At each end of a nail machine's feed link a rod end is screwed to a flat face, and needs a distance piece behind its ball.

The ball is 16 mm wide, with a 12 mm bore and end faces 15.4 mm across. It must stand 4 mm off the flat face. The eye around it is 12 mm wide and 32 mm across, and tilts up to 10.5° on the ball as the link swings.

A fitted screw clamps the ball. Its 11.98 mm shank reaches 2 mm beyond the ball's rear face, and goes on as an M10 thread. One of the two flat faces has a 12 mm wide T-slot right under the screw; the other is the plain face of an arm 26 mm wide.

The link pushes and pulls with 1.2 kN, 763 times a minute, in oil mist. The same piece should serve both ends, so we need 240 a year.

Two things shape this ring: a wide seat on one side and a tilting eye on the other.

On the T-slot the screw's clamping force has to reach both lips. The foot is therefore 24 mm across and rests 6 mm on either side of the 12 mm slot. The ball's own 15.4 mm face would rest on only 1.7 mm.

A plain 24 mm cylinder would be in the eye's way. At 10.5° the eye's face comes to 8.3 mm from the ball's centre at that radius, and the cylinder would begin at 8. So only the first 2 mm are full width. The other 2 mm taper to 15.4 mm, the size of the ball's face.

The bore is 12.1 mm, so that the end of the screw's shank enters it freely and the screw clamps the ball, not its own shoulder. The ring is turned from C45 bar in one chucking, which keeps bore and faces true to each other.

The part in OpenSCAD (millimetres):

```openscad
// Ball spacer.

$fn = 96;

PLAY = 0.05;  // running fits
BALL_SPACER = 4;
BALL_BORE = 12;

// A profile of [radius, length] turned about the z axis.
module turned(profile) {
    rotate_extrude() polygon(profile);
}

turned([
    [BALL_BORE / 2 + PLAY, 0],
    [12, 0],
    [12, 2],
    [7.7, BALL_SPACER],
    [BALL_BORE / 2 + PLAY, BALL_SPACER]
]);
```
